Twelve of these form the ring on which a motor's brushes run. Yearly need: 6,000.

Measured from the motor's axis and from the bar's winding end:
- The bars stand at 30° spacing, with 0.8 mm insulating strips between them.
- Phenolic is moulded inside the ring, round a steel bush of 11 mm outside diameter. It is all that holds the bars.
- The finished brush track is 24 mm in diameter. A brush 8 mm wide runs from 11.5 to 19.5 mm along it.
- The assembled ring is 25 mm long.
- Two wire ends of 0.6 mm are laid into each bar from outside and soldered, clear of the brush.
- Current is 12 A, and 37 A at a start.
- Unloaded speed may reach 19,000 rpm.

A bar must conduct, take solder and stay put at speed. I saw it from hard-drawn copper profile, because one section along the length can carry the grip. The ring is turned and slit after moulding, and skimmed once wound.

The grip is a dovetail root, 1.5 mm high, 1.4 mm at the neck and 2.2 mm at its foot. At 19,000 rpm a bar of about 3.8 g pulls outward with some 157 N; over a neck of 1.4 × 25 mm that is 4.5 MPa. The foot stops 2.2 mm short of the bush, which leaves a sound wall of phenolic.

At the winding end a riser 4 mm long stands up to 27 mm diameter. Its slot, 0.7 mm wide and 1.4 mm deep, takes the two wires one above the other. The riser ends 7.5 mm before the brush.

The part in CadQuery (millimetres):

```python
"""Commutator bar."""

from math import radians, sin, tan
import cadquery as cq

SLOTS = 12
COMMUTATOR_D = 24
COMMUTATOR_L = 25
BAR_GAP = 0.8
BAR_T, ROOT_H, ROOT_NECK, ROOT_W = 2.8, 1.5, 1.4, 2.2
RISER_D = 27
RISER_L = 4
WIRE_SLOT_W = 0.7
WIRE_SLOT_H = 1.4
HALF_SLOT = 180 / SLOTS


def bar_section():
    """A commutator bar on +x, with its dovetail root."""
    apex = BAR_GAP / 2 / sin(radians(HALF_SLOT))
    inner = COMMUTATOR_D / 2 - BAR_T
    half = [(inner - ROOT_H, ROOT_W / 2), (inner, ROOT_NECK / 2)]
    half += [(x, (x - apex) * tan(radians(HALF_SLOT))) for x in (inner, COMMUTATOR_D)]
    return cq.Workplane("XY").polyline([(x, -y) for x, y in half] + half[::-1]).close()


envelope = (
    cq.Workplane("XY")
    .circle(COMMUTATOR_D / 2)
    .extrude(COMMUTATOR_L)
    .union(cq.Workplane("XY").circle(RISER_D / 2).extrude(RISER_L))
)
wire_slot = (
    cq.Workplane("XY")
    .center(RISER_D / 2, 0)
    .box(2 * WIRE_SLOT_H, WIRE_SLOT_W, RISER_L, centered=(True, True, False))
)

result = bar_section().extrude(COMMUTATOR_L).intersect(envelope).cut(wire_slot)
```
